Design the member that ties one side of a submersible together behind its middle hull ring. Positions are mm outboard of the centre plane, then above base.

- Keel top: 810 to 910, 160.
- Hull: a window of 850 radius round (0, 1180) passes through, and so do M20 tie rods at (894, 1180) and (447, 406). The ring's two 20 mm pins, at (850, 904) and (664, 582), slide fore and aft and bring 20 kN together.
- Tubes: 90 mm rail (1000, 1175); 75 mm guard butting at (800, 470).
- Stringers, 60 x 10: (1210, 1238), and (1346, 514) sloping 18°.
- Tank: outboard of 1200, above 610.
- Battery pod: 344 mm, (1130, 330), 350 kg on two members, entering from 40° below outboard. Its strap's M10 screws stand 200 mm either side of its axis.
- Bag bracket: M12 at (1215, 562), (1300, 562).
- Junction box: M10 at (880, 570), (1040, 570).
- Cables: (1135, 570), (1010, 760).

Sea water; eight yearly.

Everything here meets in one upright plane, so one flat plate can hold it all. I cut it by laser from 20 mm S355. The thickness comes from the pod's strap: its M10 screws go into the plate's edge, and 20 mm leaves 5 mm of steel on each side.

The hull opening has a radius of 868 mm. That clears the window by 18 mm and leaves 14.5 mm of plate inside each pin hole. The holes are 23 mm, bored in line after the frame is welded, and take polymer bushes 20 x 23 x 20, in which the ring can slide. At 10 kN a pin, bearing is 10,000 / (20 x 20) = 25 MPa, so the bushes must be rated above that in sea water. Plain holes of 20.25 mm wouldn't last there: paint would fill the 0.25 mm of play, and bare steel rusts onto the pins. The bores are masked when the frame is painted, and the bushes are pressed in with sealant.

The pod's cradle is less than a half circle, so the pod can enter sideways. Cables get holes of 60 and 220 mm; the larger also saves weight, as does a 90 mm hole low down.

The plate's lower edge comes down to (1316, 510) and follows the sloping stringer's top face from there, so that the full width can be welded. An edge that ran straight out from the cradle would meet only 8 mm of the stringer's 60 mm, and stand up to 18 mm off the rest.

The part in CadQuery (millimetres):

```python
"""Mid rib. x runs outboard from the centre plane and y up from base; the middle of the plate's thickness lies on z = 0."""

import math
import cadquery as cq

HULL_Z = 1180                                        # hull axis above base
BOLT_R = 894
MID_BAND_R = 872
MOUNT_ANGLES = (-18, -42)                            # hull bolts, from the beam downward
BUSH_D = 23                                          # polymer bushes 20 x 23 x 20, in which the ring's pins slide
KEEL_X = 860
KEEL_Z = 110
KEEL_W = 100
KEEL_TOP = KEEL_Z + KEEL_W / 2
RIB_T = 20
RAIL_X = 1000
RAIL_Z = 1175
RAIL_D = 90
RIB_WAYS = [(1135, 570, 60), (1010, 760, 220), (865, 300, 90)]      # cable ways and lightening holes
BEAM = 2990
FLANK_R = 464
FLANK_Z = 810
FLANK_TOP = 1248
FLANK_T = 5
FLANK_DOWN = 36
FLANK_LIP = 18
FLANK_CHIN_Z = 519
STRINGER_W = 60
STRINGER_T = 10
TANK = [(1200, 610, 30), (1420, 610, 30), (1465, 760, 200), (1465, 955, 200), (1255, 1232, 30), (1200, 1232, 30)]
BAG_BOLTS = [(1215, 562), (1300, 562)]
POD_X = 1130
POD_Z = 330
POD_D = 340
POD_OPENS = -40
TUBE_LINER = 2
POD_SEAT_D = POD_D + 2 * TUBE_LINER
STRAP_RISE = 20
STRAP_SCREW = 28
STRAP_THREAD = 21
JUNCTION_SIZE = (130, 90, 70)
JUNCTION_AT = (960, 570)
BIG_EAR = 15
PITCH = {3: 0.5, 4: 0.7, 5: 0.8, 6: 1, 8: 1.25, 10: 1.5, 12: 1.75, 16: 2, 20: 2.5, 24: 3}


def sin(angle):
    return math.sin(math.radians(angle))


def cos(angle):
    return math.cos(math.radians(angle))


def tan(angle):
    return math.tan(math.radians(angle))


def polar(radius, angle, centre=(0, 0)):
    return centre[0] + radius * cos(angle), centre[1] + radius * sin(angle)


def outline(*corners):
    """A plate through corners (x, y) or (x, y, radius)."""
    plate = cq.Workplane("XY").polyline([c[:2] for c in corners]).close().extrude(RIB_T / 2, both=True)
    for x, y, radius in [c for c in corners if len(c) > 2]:
        plate = plate.edges("|Z").edges(cq.selectors.NearestToPointSelector((x, y, 0))).fillet(radius)
    return plate


def tap_depth(d, engaged):
    """Blind threads, with room under the screw's tip for the tap's lead and the drill's point."""
    return math.ceil(engaged + 3.5 * PITCH[d] + 0.3 * d)


RIB_BOLTS = [polar(BOLT_R, a) for a in MOUNT_ANGLES]
FLANK_CENTRE = (BEAM / 2 - FLANK_R, FLANK_Z)
_bilge = polar(FLANK_R, -FLANK_DOWN, FLANK_CENTRE)
FLANK_CHIN = (_bilge[0] - (_bilge[1] - FLANK_CHIN_Z) * tan(FLANK_DOWN), FLANK_CHIN_Z)
LIP_STRINGER = polar(FLANK_T + STRINGER_T / 2, FLANK_LIP + 90, polar(-STRINGER_W / 2 - 16, FLANK_LIP, FLANK_CHIN))
KEEL_IN = KEEL_X - KEEL_W / 2
KEEL_OUT = KEEL_X + KEEL_W / 2
JUNCTION_SCREWS = [(JUNCTION_AT[0] + s * (JUNCTION_SIZE[0] / 2 + BIG_EAR), JUNCTION_AT[1]) for s in (1, -1)]


def stringer_notch():
    plane = cq.Plane(origin=(*LIP_STRINGER, 0), xDir=(cos(FLANK_LIP), sin(FLANK_LIP), 0), normal=(0, 0, 1))
    left, right = -STRINGER_W / 2 - 0.3, STRINGER_W / 2 + 30
    return (
        cq.Workplane(plane)
        .polyline([(left, STRINGER_T / 2), (right, STRINGER_T / 2), (right, -30), (left, -30)])
        .close()
        .extrude(RIB_T, both=True)
    )


def strap_threads(d, centre):
    """Tapped holes that go down from the strap's foot line, against the way the cradle opens."""
    plane = cq.Plane(
        origin=(*centre, 0),
        xDir=(cos(POD_OPENS - 90), sin(POD_OPENS - 90), 0),
        normal=(cos(POD_OPENS), sin(POD_OPENS), 0),
    )
    reach = POD_SEAT_D / 2 + STRAP_SCREW
    return (
        cq.Workplane(plane)
        .pushPoints([(reach, 0), (-reach, 0)])
        .circle(d / 2)
        .extrude(-tap_depth(d, STRAP_THREAD))
    )


def make_hull_rib(*holes):
    """Carries hull, side rail, tank and battery pod; each of holes is a diameter and its places."""
    cradle, cradle_play = polar(-STRAP_RISE, POD_OPENS, (POD_X, POD_Z)), 0.12
    foot = cradle[1] - (cradle[0] - KEEL_OUT) * tan(POD_OPENS + 90)
    tank_x, tank_z, top = TANK[0][0], TANK[0][1], FLANK_TOP - FLANK_T - STRINGER_T

    rib = outline(
        (KEEL_IN, KEEL_TOP), (KEEL_OUT, KEEL_TOP), (KEEL_OUT, foot),
        polar(-POD_D / 2 - 75, POD_OPENS - 90, cradle),
        (1320, 508), (1385, 525), (1430, tank_z, 8), (tank_x, tank_z), (tank_x, top), (1080, top, 20),
        (1055, RAIL_Z), (940, RAIL_Z, 4), (940, 1050, 60), (820, 950), (570, 545), (590, 490, 30), (770, 330, 150),
    )
    rib = rib.cut(stringer_notch())      # trims the lower edge to the sloping stringer's top face

    rib = (
        rib.faces(">Z").workplane(origin=(0, 0, 0))
        .pushPoints([(0, HULL_Z)]).hole(2 * MID_BAND_R - 8)
        .pushPoints([polar(cradle_play, POD_OPENS, (POD_X, POD_Z))]).hole(POD_SEAT_D + 2 * cradle_play)
        .pushPoints([(RAIL_X, RAIL_Z)]).hole(RAIL_D + 0.1)
        .pushPoints(BAG_BOLTS).hole(12)
    )
    for d, places in holes:
        rib = rib.pushPoints(places).hole(d)
    for x, z, d in RIB_WAYS:
        rib = rib.pushPoints([(x, z)]).hole(d)

    return rib.cut(strap_threads(10, cradle))


HULL_HOLES = [(x, HULL_Z + z) for x, z in RIB_BOLTS]

result = make_hull_rib((BUSH_D, HULL_HOLES), (10, JUNCTION_SCREWS))
```
